A suction hose ends in a tank of fertiliser or disinfectant. Its strainer needs a frame that supports a fine screen and connects it to the hose. Heights run from the face on which the bottom cap lands.

- Screen: woven stainless sleeve, 24.2 mm bore, 24.8 mm outside, 32.8 mm long, standing on the cap's rim. Openings 0.25 mm, wire 0.16 mm, so 37% is open. Gaps at its ends must stay at 0.2 mm or less.
- Open screen area: at least ten times the hose's bore of 31.7 mm².
- Bottom cap: PP, 25.4 mm rim. Its spigot, just under 20 mm across, reaches up to 2.5 mm, with a 20.3 mm band over the first 1.2 mm. The joint is permanent.
- Hose: 6.35 mm bore, 9.53 mm outside, with a clamp 6.5 mm wide.
- The whole has to pass a 50 mm tank opening.
- 20,000 a year.

The open area settles the windows. Eight of them, 8 mm wide as seen from the front and 12 mm high, expose 890 mm² of screen. At 37% that is 330 mm², 10.4 times the hose's bore, with little to spare. Four bars and three 3 mm hoops remain to carry the screen. The lowest hoop is taller than the cap's spigot, so the spigot covers no window.

All windows open along one direction, so the two halves of a split mould form them and shut on a single core. The material is PP, which resists the tank's liquids and welds to the PP cap: its band melts into the 20 mm bore.

The cage is 24 mm outside. A 25.4 mm rim at 33 mm height holds the screen down with 0.2 mm of play. Above it, a 22 mm barb with two 7.8 mm ridges stretches the hose by 23%, with room for the clamp behind them.

The model, in CadQuery:

```python
"""Strainer cage. The bottom cap lands on it at z = 5, so z is 5 mm more than the brief's heights."""

import math

import cadquery as cq

DRAFT = 1.0
TUBE_D = 9.53
BARB_D, BARB_CREST, BARB_TIP, BARB_BORE, RIDGE_L = 7.0, 7.8, 6.2, 4.0, 4.0
STRAINER_BARB_L = 22.0
STRAINER_D, STRAINER_H, RIM_H = 25.4, 43.0, 5.0
CAGE_D = 24.0
CAGE_BORE = 20.0
CAGE_WALL = 2.0
BAR_W = 2.4
HOOP_H = 3.0
FRONT = "XZ"  # its normal points to -y


def revolved(points):
    """Revolves (radius, z) points about Z."""
    return cq.Workplane("XZ").polyline(points).close().revolve(360, (0, 0, 0), (0, 1, 0))


def barb(root, length, way=1, ridges=2):
    """Outline of a hose barb, from its root to the axis at its tip."""
    points = [(BARB_CREST / 2, root)]
    for k in range(ridges, 0, -1):
        back = root + way * (length - k * RIDGE_L)
        points += [(BARB_D / 2, back), (BARB_CREST / 2, back)]
    return points + [(BARB_TIP / 2, root + way * length), (0, root + way * length)]


CAGE_ROOF, CAGE_TIP = STRAINER_H - CAGE_WALL - 0.5, STRAINER_H + STRAINER_BARB_L
CAGE_ROOM = [(0, RIM_H), (CAGE_BORE / 2, RIM_H), (CAGE_BORE / 2 - 0.35, CAGE_ROOF), (BARB_BORE / 2 + 0.22, CAGE_ROOF),
             (BARB_BORE / 2, CAGE_TIP), (0, CAGE_TIP)]

rim = STRAINER_H - RIM_H
cage = revolved([(0, RIM_H), (CAGE_D / 2, RIM_H), (CAGE_D / 2, rim), (STRAINER_D / 2, rim), (STRAINER_D / 2, STRAINER_H - 0.8),
                 (TUBE_D / 2, STRAINER_H), *barb(STRAINER_H, STRAINER_BARB_L)])
cage = cage.cut(revolved(CAGE_ROOM))

# Eight windows between four bars and three hoops
width, height = CAGE_BORE / 2 - 0.8 - BAR_W / 2, (rim - RIM_H - 3 * HOOP_H) / 2
reach = STRAINER_D / 2
flare = 2 * reach * math.tan(math.radians(DRAFT))
window = (
    cq.Workplane("XY", origin=(0, 0, -reach))
    .rect(width + flare, height + flare)
    .workplane(offset=reach)
    .rect(width, height)
    .workplane(offset=reach)
    .rect(width + flare, height + flare)
    .loft(ruled=True)
    .val()
)
windows = (
    cq.Workplane(FRONT, origin=(0, 0, STRAINER_H / 2))
    .rarray(width + BAR_W, height + HOOP_H, 2, 2)
    .eachpoint(lambda loc: window.moved(loc), useLocalCoordinates=True)
)
cage = cage.cut(windows)

result = cage
```
